One kind of four-stage spur gearbox drives a cart's two rear wheels and its steering. On its second intermediate shaft, one piece takes torque from a plastic wheel and passes it to the next stage. There are three such gearboxes in a cart, so 60 pieces a year.

All positions are from the face of the gear case's boss:

- It turns on a fixed steel pin, 6 in diameter.
- The cover's boss faces it at 39.6. The piece must keep itself in place between the two.
- The driving wheel has a bore of 11 and lies from 6.1 to 11.8. It may never slip.
- The driven wheel has 44 teeth, module 1.5, 20 degrees, profile shift -0.25, and lies from 13.1 to 21.6. Centre distance 43.5, ratio 44:14.
- Torque is 0.7 N m at the motor's limit and 1.2 in a shock, at about 860 rpm, in grease.

Ratio and centre distance call for 14 teeth of module 1.5, shifted by +0.25 to match the wheel. A shock of 1.2 N m at the pitch radius of 10.5 mm gives 115 N on a tooth. Over the 8.5 mm in mesh that is about 30 MPa at its root, which brass bears well. Brass also turns and hobs quickly, and runs on a greased steel pin without a bush.

The teeth are 10.3 long, so they overlap the wheel on both sides. Hub and seat are thinner than the 18 mm root circle, so the hob runs out freely at either end.

The driving wheel is pressed on a knurled seat of 11.08, which bites into its bore, and stops against the ends of the teeth. The hub, 10 in diameter, runs on to a length of 39. That leaves 0.6 of end play between the bosses and needs no rings or spacers. The bore is reamed to 6.05.

CAD program (build123d, mm):

```python
"""Third pinion. z = 0 is the motor's face; the face of the gear case's boss, from which the brief measures, is at z = 4.7."""

import math
from build123d import *

SIDES = (1, -1)  # the two flanks of a tooth
LEAD_IN = 0.5
STAGES = [(0.8, 13, 74, 0.35), (0.8, 30, 74, 0), (1.5, 14, 44, 0.25), (2, 12, 38, 0.35)]  # module, pinion, wheel, profile shift: 140 to 1
PINION_SPANS = [(4.5, 12.5), (9.5, 17), (16.5, 26.8), (26.3, 44)]
WHEEL_SPANS = [(5, 9.5), (10.8, 16.5), (17.8, 26.3), (27.6, 44)]  # each as wide as 12 N m at the output needs
CLUSTER_SPAN = (WHEEL_SPANS[0][0], WHEEL_SPANS[-1][1])
PRESSURE_ANGLE, BACKLASH = 20, 0.1  # backlash in modules, off each gear
TIP_SHIFT = 0.35  # teeth that are shifted further are topped, and keep a land of 0.3 module
PIN_RUN = 6.05
CLUSTER_HUB_D, GEAR_SEAT, GEAR_PRESS = 10, 11, 0.08  # the two fast wheels are pressed on knurled seats of their pinions


def rod(d, z0, z1, at=((0, 0),), mode=Mode.ADD, on=Plane.XY):
    with Locations(*(on.location * Pos(x, y, (z0 + z1) / 2) for x, y in at)):
        Cylinder(d / 2, abs(z1 - z0), mode=mode)


def bore(d, z0, z1, at=((0, 0),), on=Plane.XY):
    rod(d, z0, z1, at, Mode.SUBTRACT, on)


def prism(sketch, start, end, on=Plane.XY):
    with BuildPart() as solid:
        extrude(on.offset(start) * sketch, end - start, dir=on.z_dir)
    return solid.part


def turned(profile):
    with BuildPart() as piece:
        with BuildSketch(Plane.XZ):
            Polygon(*profile, align=None)
        revolve(axis=Axis.Z)
    return piece.part


def tip_radius(module, count, shift):
    return module * (count / 2 + 1 + min(shift, TIP_SHIFT))


def teeth(module, count, shift):
    """An involute gear's outline, with a tooth on +x."""
    pressure, pitch = math.radians(PRESSURE_ANGLE), module * count / 2
    base, tip, root = pitch * math.cos(pressure), tip_radius(module, count, shift), pitch - module * (1.25 - shift)
    start = max(base, root) if base > root + 0.05 else root
    involute = lambda angle: math.tan(angle) - angle
    half = lambda r: (math.pi / 2 + 2 * shift * math.tan(pressure) - BACKLASH) / count + involute(pressure) - involute(math.acos(min(base / r, 1)))
    at = lambda k, r, side: Vector(r, 0).rotate(Axis.Z, 360 * k / count + side * math.degrees(half(r)))
    edges = []
    for k in range(count):
        for s in SIDES:
            edges.append(Edge.make_three_point_arc(at(k, start, s), at(k, (start + tip) / 2, s), at(k, tip, s)))
            if start > root:
                edges.append(Edge.make_line(at(k, root, s), at(k, start, s)))
        edges += [Edge.make_line(at(k, tip, -1), at(k, tip, 1)), Edge.make_line(at(k, root, 1), at(k + 1, root, -1))]
    return Face(Wire(edges))


def toothed_pinion(stages, k):
    module, count, _, shift = stages[k]
    return prism(teeth(module, count, shift), *PINION_SPANS[k])


def pinion_blank(k, crest):
    """The profile of a brass pinion: a hub that fills the case, the seat for the wheel of the stage before, and a collar for the teeth."""
    (low, high), (start, end), entry = CLUSTER_SPAN, PINION_SPANS[k], WHEEL_SPANS[k - 1][0]
    hub, seat = CLUSTER_HUB_D / 2, (GEAR_SEAT + GEAR_PRESS) / 2
    nose = [(hub, z) for z in sorted({low, entry})]
    return [(PIN_RUN / 2, low), *nose, (seat, entry + LEAD_IN), (seat, start), (crest, start), (crest, end), (hub, end), (hub, high), (PIN_RUN / 2, high)]


k = 2

with BuildPart() as pinion:
    add(turned(pinion_blank(k, GEAR_SEAT / 2 + 1)))
    add(toothed_pinion(STAGES, k))
    bore(PIN_RUN, *CLUSTER_SPAN)

result = pinion.part
```
